A ball bearing in a robot's wrist must not creep forward under the thrust of a mitre gear, at most about 30 N; this piece holds it back. Counted along the tool axis, the bearing's outer ring, 24 mm across, ends at 28 mm, and the fixed case of a reducer begins at 50 mm. The housing between them is bored 24 mm up to 30 mm and 28 mm beyond. A shaft of up to 12 mm spins in the middle at 3,400 rpm, with the bearing's inner ring, about 16 mm across. It lies in grease, and 400 are needed each year.

A loose sleeve shut in between bearing and reducer needs no thread or ring groove in the housing. It is 21.96 mm long in a space of 22, so the reducer still seats on its own face and a bearing of full width can move by only 0.04 mm. Standard bearings of this size may be up to 0.12 mm narrower, so the play can reach 0.16 mm.

The nose is 23.8 mm across and enters the housing's 24 mm bore, in front of the bearing. The body widens to 27.8 mm, so the larger bore guides it. That step comes at 30.5 mm, 0.5 mm clear of the housing's own step, so the spacer can't jam there before it reaches the bearing.

Its bore is 20 mm. The end therefore touches the outer ring only, and the spinning shaft and inner ring stay free. With 30 N on it the stress is negligible, so aluminium does, turned from bar in one short job.

The model, in build123d:

```python
"""J6 spacer."""

from typing import NamedTuple
from build123d import *

LEAD_IN = 0.5


class Reducer(NamedTuple):
    """Depths count back from the output face."""
    output: float
    body: float
    flange: float
    nose: float  # where the case begins
    flange_from: float
    flange_to: float
    length: float
    bore: float
    circle: float  # of the case screws
    screws: int
    screw: int


J6_UNIT = Reducer(31, 56, 73, 3, 22, 29, 33, 8, 65, 8, 3)  # strain wave, size 14
BEARINGS = {"688": (8, 16, 5), "6901": (12, 24, 6), "6810": (50, 65, 7), "6811": (55, 72, 9), "6813": (65, 85, 10)}  # bore, outside, width
NOSE_X = 54
J6_BEARING_X = 22
END_FLOAT = 0.04


def machined(cuts):
    """Takes features off the part that is being built."""
    if cuts:
        add([solid for cut in cuts for solid in cut.solids()], mode=Mode.SUBTRACT)


class Turned(NamedTuple):
    """Steps (diameter, to z) along z from a start, outside and inside; outer edges are chamfered."""
    start: float
    outside: list
    inside: list = ()
    chamfer: float = LEAD_IN

    def steps(self, which):
        ends = [self.start, *(z for _, z in which)]
        return [(d / 2, a, b) for (d, _), a, b in zip(which, ends, ends[1:])]

    def chains(self):
        """The outside's points (r, z) from the start on, and the inside's on the way back."""
        inside = self.steps(self.inside or [(0, self.outside[-1][1])])
        sharp = [p for r, a, b in self.steps(self.outside) for p in ((r, a), (r, b))] + [p for r, a, b in inside[::-1] for p in ((r, b), (r, a))]
        chains = [], []
        for k, (p, q, n) in enumerate(zip(sharp[-1:] + sharp[:-1], sharp, sharp[1:] + sharp[:1])):
            points, before, after = chains[k >= 2 * len(self.outside)], Vector(*p) - Vector(*q), Vector(*n) - Vector(*q)
            if q[0] and after.cross(before).Z > 0:
                c = min(self.chamfer, before.length / 3, after.length / 3)
                points += [(q[0] + w.X * c, q[1] + w.Y * c) for w in (before.normalized(), after.normalized())]
            else:
                points.append(q)
        return chains

    def face(self):
        return Face(Wire.make_polygon([(r, 0, z) for chain in self.chains() for r, z in chain]))


J6_OUTPUT_X = NOSE_X + J6_UNIT.flange_to
J6_BEARING = BEARINGS["6901"]
J6_TAIL_X = J6_OUTPUT_X - J6_UNIT.length
J6_SPACER = Turned(J6_BEARING_X + J6_BEARING[2], [(J6_BEARING[1] - 0.2, J6_BEARING_X + 8.5), (J6_BEARING[1] + 3.8, J6_TAIL_X - END_FLOAT)], [(J6_BEARING[1] - 4, J6_TAIL_X - END_FLOAT)], 0.3)
shape = J6_SPACER
cuts = ()

with BuildPart() as piece:
    revolve(shape.face(), Axis.Z)
    machined(cuts)

result = piece.part
```
